Needed: the air cylinder of a spring-closed vacuum valve. Heights are from the bonnet's top face, on which it stands.

- **Bonnet:** a 32.9 mm spigot, 5 mm high, with an O-ring 33.6 mm outside. Four M4 threads on a 50.8 mm circle start 15.5 mm below the face, under clearance holes.
- **Piston:** for a 33 mm bore, its O-ring also 33.6 mm outside. Its top rests at 22.5 mm and must stop after 10 mm, when the O-ring reaches 28.4 mm.
- **Spring:** 25 mm outside, up to 210 N, under a 26.6 mm brim held at 65 mm. A cage takes its force once the cylinder has risen 2 mm; the screws must hold until then.
- **Air:** up to 0.64 MPa below the piston; the space above breathes.
- **Switches:** two, for dovetails 7 mm wide and 3.6 mm deep, worked by magnets in the piston.
- **Limits:** 0.2 kg. The axis leans 45°, the face is 77 mm along it from the port line, and the top stays within 130 mm of that line.
- **Duty:** 400,000 cycles, 140 °C; 300 a year.

Magnets must work switches through the wall, so the metal must be non-magnetic. The part holds about 50 cm³: 0.13 kg in 6061, but 0.39 kg in stainless steel. I bore it from bar and mill the foot and slots.

The 33 mm bore ends at 32.5 mm in a step, which stops the piston. A 27 mm pocket continues to 65 mm for spring and brim, and a 2.5 mm hole lets it breathe. The mouth opens to 34 mm, so both O-rings enter without being cut.

The O-ring slides 400,000 × 20 mm = 8 km, so the bore is honed, hard anodised and polished. A 33.3 mm relief from 28.5 mm gives the hone run-out beyond the O-ring's travel.

At 42.5 mm outside, the slots leave 1.1 mm over the pressurised bore: 0.64 × 16.5 / 1.1 = 9.6 MPa.

The 6.5 mm foot has an ear for each screw. M4 × 30 screws then engage 8 mm, and 6 mm when the cage takes over. At 68 mm long, the top reaches (77 + 68 + 21.25) × 0.707 = 118 mm.

The part in CadQuery (millimetres):

```python
"""Cylinder."""

import math

import cadquery as cq

BONNET_D = 56.8
STROKE = 10
LEAD_L = 1.5
MOUTH_LEAD_W = 0.5
SCREW_CIRCLE = 50.8
SCREWS = 4
SCREW_HOLE = 4.3
CYLINDER_D, CYLINDER_H, FOOT_T, BREATHER_D = 42.5, 68, 6.5, 2.5
FOOT_AF = 42.8  # a little proud of the wall, so that the cutter clears it
EAR_W, EAR_TIP_R = 12, 1
EAR_ROOT_R = 2.5  # left by the cutter
SLOT_ANGLE, SLOT_FLOOR, SLOT_W, SLOT_FLANK = -45, 17.6, 7, 76  # dovetails for reed switches
BORE, SPIGOT_H, POCKET_D, POCKET_LEAD, END_T = 33, 5, 27, 0.8, 3
RUN_OUT_D, RUN_OUT_L = 33.3, 4  # for the hone, beyond the piston O-ring's travel
PISTON_H = 15.5
PISTON_GAP = 2
BORE_DEEP = SPIGOT_H + PISTON_GAP + PISTON_H + STROKE
POCKET_DEEP = CYLINDER_H - END_T


def axis_distance(edge):
    """How far an upright edge stands from the piece's axis."""
    return math.hypot(edge.Center().x, edge.Center().y)


def foot():
    """A square round the cylinder, with an ear for a screw at each corner."""
    ears = (
        cq.Workplane("XY")
        .polarArray(SCREW_CIRCLE / 2, -SLOT_ANGLE, 360, SCREWS)
        .rect(EAR_W, EAR_W)
        .extrude(FOOT_T)
    )
    return (
        cq.Workplane("XY")
        .rect(FOOT_AF, FOOT_AF)
        .extrude(FOOT_T)
        .union(ears)
        .intersect(cq.Workplane("XY").circle(BONNET_D / 2).extrude(FOOT_T))
        .edges("|Z")
        .filter(lambda e: axis_distance(e) < BONNET_D / 2 - 1)
        .fillet(EAR_ROOT_R)
        .edges("|Z")
        .filter(lambda e: axis_distance(e) > BONNET_D / 2 - 0.1)
        .fillet(EAR_TIP_R)
    )


bore = (
    cq.Workplane("XZ")
    .polyline([
        (0, 0),
        (BORE / 2 + MOUTH_LEAD_W, 0),
        (BORE / 2, LEAD_L),
        (BORE / 2, BORE_DEEP - RUN_OUT_L),
        (RUN_OUT_D / 2, BORE_DEEP - RUN_OUT_L),
        (RUN_OUT_D / 2, BORE_DEEP),  # its step is the opening stop
        (POCKET_D / 2 + POCKET_LEAD, BORE_DEEP),
        (POCKET_D / 2, BORE_DEEP + POCKET_LEAD),
        (POCKET_D / 2, POCKET_DEEP),
        (0, POCKET_DEEP),
    ])
    .close()
    .revolve(360, (0, 0, 0), (0, 1, 0))
)

breather = cq.Workplane("XY").circle(BREATHER_D / 2).extrude(CYLINDER_H)

screw_holes = (
    cq.Workplane("XY")
    .polarArray(SCREW_CIRCLE / 2, -SLOT_ANGLE, 360, SCREWS)
    .circle(SCREW_HOLE / 2)
    .extrude(FOOT_T)
)

slot_mouth_w = SLOT_W - 2 * (FOOT_AF / 2 - SLOT_FLOOR) / math.tan(math.radians(SLOT_FLANK))
slot = (
    cq.Workplane("XY")
    .polyline([
        (SLOT_FLOOR, -SLOT_W / 2),
        (FOOT_AF / 2, -slot_mouth_w / 2),
        (FOOT_AF / 2, slot_mouth_w / 2),
        (SLOT_FLOOR, SLOT_W / 2),
    ])
    .close()
    .extrude(CYLINDER_H)
)

result = (
    foot()
    .union(cq.Workplane("XY").circle(CYLINDER_D / 2).extrude(CYLINDER_H))
    .cut(bore)
    .cut(breather)
    .cut(screw_holes)
    .cut(slot)
    .cut(slot.mirror("YZ"))
)
```
